Under a tracked-out snow path lie ridges that can press a robot's thin belly pan upward, so two ribs a year are needed to prop it against the frame. Each rib stands across the pan, which is 1.5 mm aluminium and 639 mm wide inside. Measured from the pan's floor and the middle plane, four frame rails have their undersides 86.3 mm up, over x = 146 to 191 and 281.5 to 321.5 on both sides. Drive chains run fore and aft through x = 203 to 231 on both sides, between 26 and 80 mm up, and must never touch. A quarter of the 170 kg machine, 420 N, may bear on one rail. Melt water and salt reach the space.

The rib is an L folded from 1.5 mm 5052 sheet, the same metal as the pan, so the two do not corrode each other. A 20 mm foot takes four rivets, and an upright 85.8 mm high stops 0.5 mm short of the rails so that the pan can be fitted freely.

The narrowest prop is under an outer rail, where 30 mm of the edge bears. As a strut it buckles at π² × 70,000 × 8.6 / 86² = 0.8 kN, about twice the load.

Two notches, 38 mm wide and open at the top, let the chains through. Their floors are 18.5 mm up, some 7 mm below the lower strand. Between the inner rails there is nothing to bear on, so the edge drops to 45.5 mm there. The notch corners have a 6 mm radius. At 624 mm long, the rib clears the pan's side lips.

CAD program (OpenSCAD, mm):

```openscad
// Pan rib.

$fn = 96;

SIDES = [-1, 1];  // left, right

// Each size to the left and to the right of the middle.
function both(sizes) = [for (side = SIDES, size = sizes) side * size];

SKIN = 1.5;  // panels, and their inside bend radius
SEAM = 0.5;
RIVET_HOLE = 4.3;
PAN_Z = 78;
PAN_RIB_X = 312;
PAN_RIB_FOOT = 20;
PAN_RIVET_X = both([90, 270]);
PAN_RIB_NOTCHES = [[-236, -198, 98], [-135, 135, 125], [198, 236, 98]];  // from, to, floor: the link chains run through the outer two
NOTCH_R = 6;
TYRE_R = 132.5;
AXLE_Z = TYRE_R;
BEARING_H = 33.3;
RAIL_Z = AXLE_Z + BEARING_H;

floor_z = PAN_Z + SKIN;
high = RAIL_Z - SEAM - floor_z;
eps = 0.01;

// The area inside a bend of radius r, out to u and v.
module bend(r, u, v) {
    c = 2 * SKIN;  // centre of the bend
    hull() {
        translate([c, c]) circle(r);
        polygon([[c - r, c], [c, c - r], [u, c - r], [u, v], [c - r, v]]);
    }
}

// The section of the folded sheet: web and foot.
module folded() {
    difference() {
        bend(2 * SKIN, PAN_RIB_FOOT, high);
        bend(SKIN, PAN_RIB_FOOT + eps, high + eps);
    }
}

// A notch, open at the top, with rounded lower corners.
module notch(x0, x1, z) {
    hull() {
        for (x = [x0 + NOTCH_R, x1 - NOTCH_R])
            translate([x, z + NOTCH_R]) circle(NOTCH_R);
        translate([x0, z + NOTCH_R])
            square([x1 - x0, high + eps - z - NOTCH_R]);
    }
}

difference() {
    rotate([90, 0, 90])
        linear_extrude(2 * PAN_RIB_X, center = true)
            folded();

    for (n = PAN_RIB_NOTCHES)
        translate([0, SKIN + eps, 0])
            rotate([90, 0, 0])
                linear_extrude(SKIN + 2 * eps)
                    notch(n[0], n[1], n[2] - floor_z);

    for (x = PAN_RIVET_X)
        translate([x, PAN_RIB_FOOT / 2, -eps])
            cylinder(d = RIVET_HOLE, h = SKIN + 2 * eps);
}
```
